A quadcopter's motion sensor rides on soft dampers in the middle of its electronics cage. This part carries the dampers.

- Cage: four columns of M3 spacers on an 80 mm square; the part is clamped between them.
- Dampers: four, on a 20 mm square at the centre. Their barbed necks need 3.2 mm holes in a plate 1.5 mm thick. Each gives 0.33 N/mm upright.
- Sensor, board and weight together: 25 g.
- The part must be several times stiffer than the dampers, or it spoils their tuning.
- A circuit board lies 20 mm below. Leads from its tall plugs rise through this level near the middle of one side, so the space there must stay open.

The leads need the sides open, so the plate shrinks to two diagonal arms between opposite columns, 7 mm wide, with a 28 mm square pad where they cross.

Stiffness picks the material. Each arm spans 113 mm, and at 1.5 mm thick its second moment is 2 mm⁴. In aluminium the pair gives at least 2 × 48EI/L³ = 9 N/mm, against 1.3 N/mm for the four dampers together. Phenolic laminate, about a tenth as stiff, can't promise several times the dampers' stiffness.

The thickness is the one that the damper necks grip. It is routed from 7075 sheet with 3.4 mm holes at the columns and 3.2 mm holes for the dampers. Fillets of 4 mm ease the corners between arms and pad. Black anodising finishes it.

The part in FreeCAD (millimetres):

```python
"""Sensor brace."""

import math
import FreeCAD as App
import Part
from FreeCAD import Vector

CORNERS = [(-1, -1), (1, -1), (-1, 1), (1, 1)]
M3_CLEAR = 3.4
COLUMN = 40
THIN_T = 1.5
INSIDE_R = 2  # the router's inside corners
BRACE_W, BRACE_PAD, DAMPER_XY = 7, 28, 10
DAMPER_NECK = 3.2


def square(half):
    return [(sx * half, sy * half) for sx, sy in CORNERS]


def slot(half, width):
    r = width / 2
    a, b = Vector(-half, -r, 0), Vector(half, -r, 0)
    c, d = Vector(half, r, 0), Vector(-half, r, 0)
    wire = Part.Wire([
        Part.LineSegment(a, b).toShape(),
        Part.Arc(b, Vector(half + r, 0, 0), c).toShape(),
        Part.LineSegment(c, d).toShape(),
        Part.Arc(d, Vector(-half - r, 0, 0), a).toShape(),
    ])
    return Part.Face(wire).extrude(Vector(0, 0, THIN_T))


arm = slot(math.hypot(COLUMN, COLUMN), BRACE_W)
arms = [arm.rotated(Vector(0, 0, 0), Vector(0, 0, 1), angle) for angle in (45, -45)]
pad = Part.makeBox(BRACE_PAD, BRACE_PAD, THIN_T, Vector(-BRACE_PAD / 2, -BRACE_PAD / 2, 0))
brace = pad.multiFuse(arms).removeSplitter()

# upright edges where the arms leave the pad
inside = [e for e in brace.Edges
          if e.BoundBox.ZLength > THIN_T / 2 and abs(e.CenterOfMass.x) < BRACE_PAD]
brace = brace.makeFillet(INSIDE_R + 2, inside)

holes = [Part.makeCylinder(M3_CLEAR / 2, THIN_T + 2, Vector(x, y, -1)) for x, y in square(COLUMN)]
holes += [Part.makeCylinder(DAMPER_NECK / 2, THIN_T + 2, Vector(x, y, -1)) for x, y in square(DAMPER_XY)]
brace = brace.cut(Part.makeCompound(holes))

result = brace
Part.show(result)
```
